- A 4.5 mm power and signal cable crosses a robot's knee at the back. This part holds it on the shin's side and steers its slack up into the thigh as the knee folds, 0 to 125°.
- Datum: knee axis and the knee's middle plane.
- Shin cheek: a plate 32 to 39 mm from the middle plane, with a round rim of 43 mm radius. An M3 thread looks outward from the rim, 35.5 mm from the plane, at 228° counted from the front over the top.
- Knee drive: an 80 mm drum on the axis, beside the cheek. It stays with the thigh, so the part sweeps round it.
- Cable lane: 8.2 mm from the middle plane, on the cheek's side, at 43.5 mm radius.
- Beside the lane, fixed to the thigh: a guard round the drum, up to 46.4 mm radius, starts 3.2 mm from the middle plane on the cheek's side. The drive's plug stands on the drum at 70° and reaches in to 13.8 mm from the plane; the folded knee brings the part past it.
- Leg covers: their openings start at 50.5 mm radius.
- The cable is fitted with its plugs on.
- 200 a year.

Between the drum at 40 mm and the covers at 50.5 there is about 10 mm for everything, and the cable has to bend round the knee without kinking. So the clamp is a curved sheath about the knee axis, sintered in PA12, which forms the hollow curve in one piece.

The sheath fills radii 40.7 to 48, leaving 0.7 mm to the drum and 2.5 mm to the covers, and runs round for 49°. It lies 4 to 12.4 mm from the middle plane, 0.8 mm clear of the guard and 1.4 mm clear of the drive's plug. Its groove is 4 mm wide, and the mouth, on the drum's side, is only 3.4 mm: the cable is pressed in sideways, plugs and all, and can't fall out. A 4.5 mm groove wouldn't squeeze a 4.5 mm cable: the cable could slide lengthwise, and the knee's pull would reach its plug on the shin. The 4 mm groove squeezes the cable by 0.5 mm, and still by 0.2 mm if sintering leaves the groove 0.3 mm too wide. The end toward the thigh flares, so the cable doesn't bend over a sharp edge.

A bridge carries the sheath from the cheek's rim to the lane, 27 mm away. Its foot is 3 mm thick, shaped to the 43 mm rim and held by one M3 screw.

The model, in CadQuery:

```python
"""Knee cable clamp. X is the knee's axis, counted from the middle plane, with the cheek at -X; Z points out through the screw, at 228° from the front, and -Y toward the thigh. A curved sheath on the shin cheek's rim: it holds the cable, and feeds the slack into the thigh as the knee folds."""

import math
import cadquery as cq

LARGE_D, LARGE_LENGTH = 80, 62
LEG_CABLE = 4.5
M3_CLEAR = 3.4
KNEE_CLAMP = 228
KNEE_MOUTH = 184
KNEE_CABLE_R = 43.5
KNEE_LANE = -8.2
KNEE_R = 43
KNEE_CHEEK = 39

half, top, inner, throat = 4.2, KNEE_CABLE_R + 4.5, -LARGE_LENGTH / 2 - 1, LEG_CABLE / 2 - 0.25  # throat: the groove's radius; the groove is 0.5 narrower than the cable, to grip it
sweep = KNEE_CLAMP - KNEE_MOUTH
slot = 1.7
slot_top = KNEE_CABLE_R - math.sqrt(throat**2 - slot**2)

sheath = (
    cq.Workplane("XZ")
    .moveTo(KNEE_LANE - half, LARGE_D / 2 + 0.7)
    .lineTo(KNEE_LANE + half, LARGE_D / 2 + 0.7)
    .lineTo(KNEE_LANE + half, top - 2)
    .tangentArcPoint((-2, 2))
    .lineTo(KNEE_LANE - half, top)
    .close()
    .revolve(sweep + 5, (0, 0, 0), (1, 0, 0))
    .rotate((0, 0, 0), (1, 0, 0), -5)
)
groove = (
    cq.Workplane("XZ")
    .moveTo(KNEE_LANE - slot, LARGE_D / 2)
    .lineTo(KNEE_LANE - slot, slot_top)
    .threePointArc((KNEE_LANE, KNEE_CABLE_R + throat), (KNEE_LANE + slot, slot_top))
    .lineTo(KNEE_LANE + slot, LARGE_D / 2)
    .close()
    .revolve(sweep + 5, (0, 0, 0), (1, 0, 0))
    .rotate((0, 0, 0), (1, 0, 0), -5)
)

# The funnel where the cable leaves toward the thigh
funnel = (
    cq.Workplane(cq.Plane(origin=(KNEE_LANE, 0, KNEE_CABLE_R), xDir=(1, 0, 0), normal=(0, 0, -1)))
    .polyline([(0, 0.5), (throat + 1.2, 0.5), (throat - 0.4, -3), (0, -3)])
    .close()
    .revolve(360, (0, 0, 0), (0, 1, 0))
    .rotate((0, 0, 0), (1, 0, 0), sweep)
)

# The tab that is screwed onto the cheek's rim
rim = cq.Workplane("YZ", origin=(-KNEE_CHEEK, 0, 0)).circle(KNEE_R).extrude(inner + KNEE_CHEEK)
screw_hole = (
    cq.Workplane("XY", origin=(3.5 - KNEE_CHEEK, 0, KNEE_R + 3))
    .circle(M3_CLEAR / 2)
    .extrude(-4)
)
clamp = (
    cq.Workplane("XZ")
    .polyline([
        (-KNEE_CHEEK, KNEE_R - 1), (inner, KNEE_R - 1), (inner, KNEE_R + 0.5), (KNEE_LANE - 3, KNEE_R + 0.5),
        (KNEE_LANE - 3, top - 0.4), (inner + 1, top - 0.4), (inner + 1, KNEE_R + 3), (-KNEE_CHEEK, KNEE_R + 3),
    ])
    .close()
    .extrude(3.7, both=True)
    .edges(cq.selectors.NearestToPointSelector((inner + 1, 0, top - 0.4)))
    .fillet(1)
    .cut(rim)
    .union(sheath)
    .cut(groove)
    .cut(funnel)
    .cut(screw_hole)
)

result = clamp
```
